Two open 45 mm bearings at the nose of a 30,000 rpm spindle have to be clamped on their shaft by a part that also forms the turning half of an air-purged, contact-free seal against coolant and graphite dust. Measured rearward from the tool face, the shaft has an M45 × 1.5 thread from 14 to 30 mm and a 45.01 mm ground seat from 33 mm, the first inner ring (land 55 mm) stands at 34 mm, and a fixed cap surrounds the part with bores of 52.6 mm from 13.5 to 16.5 mm and 66.6 mm from there to 34 mm, with air entering at 16.5 to 20.5 mm. The part carries the 435 N bearing preload, must not work loose or upset the balance, and is needed 600 times a year.

A clamping face that is out of square would bend the shaft, so thread and face are cut in one chucking. The nut is turned from 42CrMo4.

- **Clamping face:** a 54 mm boss, 1 mm high, touches only the inner ring, whose land is 55 mm.
- **Thread relief:** the last 3 mm of the bore opens to 47.3 mm and clears the shaft's ground seat.
- **Seal:** the outside steps from 52 to 66 mm and follows the cap with 0.3 mm of radial and 0.5 mm of axial gap. Behind the air inlet, two grooves 2 mm wide and 1.5 mm deep break up the flow toward the bearings.
- **Locking:** two radial M4 holes take set screws that press on the shaft thread. They lie opposite each other, so their weights cancel.
- **Tightening:** four 4 mm holes in the front step take a pin spanner. They are evenly spaced, again for balance.

The part in CadQuery (millimetres):

```python
"""Front nut. z runs rearward from its front end, which stands 14 mm behind the tool face."""

import cadquery as cq

M4 = (4, 0.7)
M45 = (45, 1.5)
EDGE = 0.3
BORE_EDGE = 0.5
RELIEF_W = 3
RELIEF = 2.3
FRONT_LAND = 55
FRONT_AT = 34
FRONT_NUT_AT = 14
FRONT_NUT_D = 66
NUT_STEP_D = 52
NUT_STEP_L = 3
FRONT_NUT_L = FRONT_AT - FRONT_NUT_AT
NUT_LOCKS, NUT_LOCK_Z = (45, 225), 6

step_r = NUT_STEP_D / 2
nut_r = FRONT_NUT_D / 2
land_r = (FRONT_LAND - 1) / 2
bore_r = M45[0] / 2
relief_r = (M45[0] + RELIEF) / 2
shoulder_z = FRONT_NUT_L - 1
relief_z = FRONT_NUT_L - RELIEF_W

# Half section, with its square edges chamfered
result = (
    cq.Workplane("XZ")
    .polyline([
        (bore_r + BORE_EDGE, 0),
        (step_r - EDGE, 0),
        (step_r, EDGE),
        (step_r, NUT_STEP_L),
        (nut_r - EDGE, NUT_STEP_L),
        (nut_r, NUT_STEP_L + EDGE),
        (nut_r, shoulder_z - EDGE),
        (nut_r - EDGE, shoulder_z),
        (land_r, shoulder_z),
        (land_r, FRONT_NUT_L - EDGE),
        (land_r - EDGE, FRONT_NUT_L),
        (relief_r + EDGE, FRONT_NUT_L),
        (relief_r, FRONT_NUT_L - EDGE),
        (relief_r, relief_z),
        (bore_r + BORE_EDGE, relief_z),
        (bore_r, relief_z - BORE_EDGE),
        (bore_r, BORE_EDGE),
    ])
    .close()
    .revolve(360, (0, 0, 0), (0, 1, 0))
)

for z in (10, 14):
    groove = (
        cq.Workplane("XY", origin=(0, 0, z))
        .circle(FRONT_NUT_D / 2)
        .circle((FRONT_NUT_D - 3) / 2)
        .extrude(2)
    )
    result = result.cut(groove)  # labyrinth

# spanner holes
spanner_holes = (
    cq.Workplane("XY", origin=(0, 0, NUT_STEP_L))
    .polarArray(59 / 2, 0, 360, 4)
    .circle(4 / 2)
    .extrude(4)
)
result = result.cut(spanner_holes)

# locking screws
lock_hole = (
    cq.Workplane("YZ", origin=(FRONT_NUT_D / 2, 0, NUT_LOCK_Z))
    .circle(M4[0] / 2)
    .extrude(-12.5)
)
for angle in NUT_LOCKS:
    result = result.cut(lock_hole.rotate((0, 0, 0), (0, 0, 1), angle))
```
